This link of a welding robot joins the shoulder and elbow reducers, whose output faces lie in one plane: 160 mm across with 14 M12 threads on a 126 mm circle at the origin, and 135 mm across with 12 M10 on 108 mm at z = 760 mm. On the reducers' side, their cases (186 and 160 mm across) begin 6 mm from that plane, their flanges (221 and 190 mm across) 30 and 27 mm from it and the neighbouring castings at 47 mm, but for the elbow's cable box, which crosses the plane and keeps 139 mm from the elbow axis; on the other side it carries two round caps (four M4 on 216 and 180 mm circles), a cable guard (M6 at x = ±36, z = 250 and 420) and cable clips (M6 at x = −25, z = 195 and 450). Each reducer's centre needs access for grease and a tool. Peak torques are 2,800 N m at the shoulder and 1,030 at the elbow; it moves fast, so mass counts, and 40 are made a year.

A light link with two hollow ends suits a sand casting in A356; 40 a year pay for a pattern, not a die. Both reducer faces lie in one plane and are milled in one set-up, which keeps the two axes parallel.

Screws enter from the far side through a 20 mm web. With 40 kN each, fourteen M12 pass 14 × 40,000 × 0.14 × 0.063 = 4,900 N m by friction, against 2,800. Bare heads would press the aluminium with about 360 MPa, so the seats are 25 mm across to take 24 mm washers, which bring it to about 130.

Rims reach 42 mm forward round the reducer flanges. Between the ends the link narrows to about 126 mm, with twelve drafted pockets that leave slanting ribs on a 12 mm back wall. The section modulus there is about 110,000 mm³, so even the full shoulder torque gives only 25 MPa.

An M10 hole at each centre serves for grease and for the tool.

The model, in CadQuery:

```python
"""Lower arm. The shoulder axis is x = z = 0; the reducers' output faces lie at y = -150, with the reducers on the +y side."""

import math
import cadquery as cq

SIDES = (-1, 1)
PITCH = {3: 0.5, 4: 0.7, 5: 0.8, 6: 1, 8: 1.25, 10: 1.5, 12: 1.75, 14: 1, 16: 2, 20: 1.5, 22: 1, 32: 1.5}
CLEAR = {3: 3.4, 4: 4.5, 5: 5.5, 6: 6.6, 8: 9, 10: 11, 12: 13.5, 16: 18}
DRAFT = 1.5
STOCK = 3
LOWER_ARM = 760


class REDUCER_2:
    carrier = 160
    flange = 221
    out = (14, 126)
    out_m = 12


class REDUCER_3:
    carrier = 135
    flange = 190
    out = (12, 108)
    out_m = 10


CARRIER_Y = -150


class LINK:
    back = -230
    parting = -219
    rim = -108
    waist = -148
    web = -170
    wall = 10
    half = 63
    foot = 128
    head = 110


class GUARD:
    screws = (36, (250, 420))
    clips = (195, 450)


TRUNK_D = 26


def across(y, z=0):
    """A workplane across the arm's thickness: x along x, y along z, facing -y."""
    return cq.Workplane("XZ", origin=(0, y, z))


def row(count, pitch):
    return [(k - (count - 1) / 2) * pitch for k in range(count)]


def polar(r, degrees):
    return r * math.cos(math.radians(degrees)), r * math.sin(math.radians(degrees))


def outline(work, circles):
    """Draws a band laid anticlockwise round circles (x, y, r); a negative radius is a hollow."""
    normals = []
    for (xa, ya, ra), (xb, yb, rb) in zip(circles, circles[1:] + circles[:1]):
        dx, dy = xb - xa, yb - ya
        normals.append(math.degrees(math.atan2(dy, dx) - math.acos((ra - rb) / math.hypot(dx, dy))))
    for k, (x, y, r) in enumerate(circles):
        first, last = normals[k - 1], normals[k]
        turn = (last - first) % 360 if r > 0 else -((first - last) % 360)
        arc = []
        for f in (0, 0.5, 1):
            u, v = polar(r, first + turn * f)
            arc.append((x + u, y + v))
        work = work.lineTo(*arc[0]) if k else work.moveTo(*arc[0])
        work = work.threePointArc(arc[1], arc[2])
    return work.close()


def slab(circles, right, left, edges, parting):
    """A cast body with an outline in x and z, drafted both ways from its parting, with rounded right and left edges."""
    halves = []
    for depth, edge in zip((parting - right, left - parting), edges):
        half = outline(across(parting), circles).extrude(depth, taper=DRAFT)
        halves.append(half.faces("<Y").edges().fillet(edge))
    return halves[0].union(halves[1].mirror("XZ", (0, parting, 0)))


def spun(z, points):
    """Revolves (r, y) points about the axis along y at height z."""
    return cq.Workplane("XY", origin=(0, 0, z)).polyline(points).close().revolve(360, (0, 0, 0), (0, 1, 0))


GUARD_SCREWS = [(s * GUARD.screws[0], z) for s in SIDES for z in GUARD.screws[1]]
LINK_ENDS = ((0, LINK.foot, REDUCER_2), (LOWER_ARM, LINK.head, REDUCER_3))


def lower_arm_skin():
    a, blend = LINK, 300
    side = [(0, 0, a.foot), (a.half + blend + 2, 235, -blend), (a.half + blend, 560, -blend), (0, LOWER_ARM, a.head), (-a.half - blend, 560, -blend), (-a.half - blend - 2, 235, -blend)]
    arm = slab(side, a.back, a.rim, (10, 3), a.parting)
    scoop = (
        cq.Workplane("YZ")
        .polyline([(a.rim + 20, 70), (a.rim + 20, 720), (a.waist, 560), (a.waist, 200)])
        .close()
        .extrude(a.foot, both=True)
        .edges("|X").edges("<Y").fillet(150)
    )
    arm = arm.cut(scoop)
    for z in row(6, 82):  # herringbone ribs between drafted pockets
        for s in SIDES:
            cell = [(s * 13, -26, 9), (s * 44, -36, 9), (s * 44, 22, 9), (s * 13, 32, 9)][::s]
            arm = arm.cut(outline(across(a.rim, 392 + z), cell).extrude(a.rim - a.back - a.wall - 2, taper=DRAFT))
    for z, rim, r in LINK_ENDS:
        pocket = spun(z, [(0, CARRIER_Y + STOCK), (r.flange / 2 + 3, CARRIER_Y + STOCK), (r.flange / 2 + 4.5, a.rim + 1), (0, a.rim + 1)])
        arm = arm.cut(pocket.faces("<Y").edges("%CIRCLE").fillet(6))
    return arm


def lower_arm_room(z, rim):
    a = LINK
    room = spun(z, [(0, a.back - 25), (rim - 28, a.back - 25), (rim - 27, a.back), (rim - 29, a.web - 2), (0, a.web - 2)])
    return room.faces(">Y").edges("%CIRCLE").fillet(8)


a = LINK
arm = lower_arm_skin()
for z, rim, r in LINK_ENDS:
    arm = arm.cut(lower_arm_room(z, rim))

for z, rim, r in LINK_ENDS:
    count, circle = r.out
    bolts = (circle / 2, 180 / count, 360, count)
    through = CARRIER_Y - a.web + STOCK
    arm = arm.cut(across(CARRIER_Y, z).circle(r.carrier / 2).extrude(-STOCK - 1))
    arm = arm.cut(across(CARRIER_Y, z).polarArray(*bolts).circle(CLEAR[r.out_m] / 2).extrude(through))
    arm = arm.cut(across(CARRIER_Y, z).circle(10 / 2).extrude(through))  # grease port, and the way to the input gear's screw
    arm = arm.cut(across(a.web, z).polarArray(*bolts).circle(25 / 2).extrude(STOCK))
    cover = (rim - 20, 45, 360, 4)
    arm = arm.cut(across(a.back, z).polarArray(*cover).circle(4 / 2).extrude(-10))
    arm = arm.cut(across(a.back, z).polarArray(*cover).circle((4 - PITCH[4]) / 2).extrude(-10 - 2 * PITCH[4]))

guard_taps = GUARD_SCREWS + [(-TRUNK_D / 2 - 12, z) for z in GUARD.clips]
arm = arm.cut(across(a.back).pushPoints(guard_taps).circle(6 / 2).extrude(-(a.wall + 3)))

result = arm
```
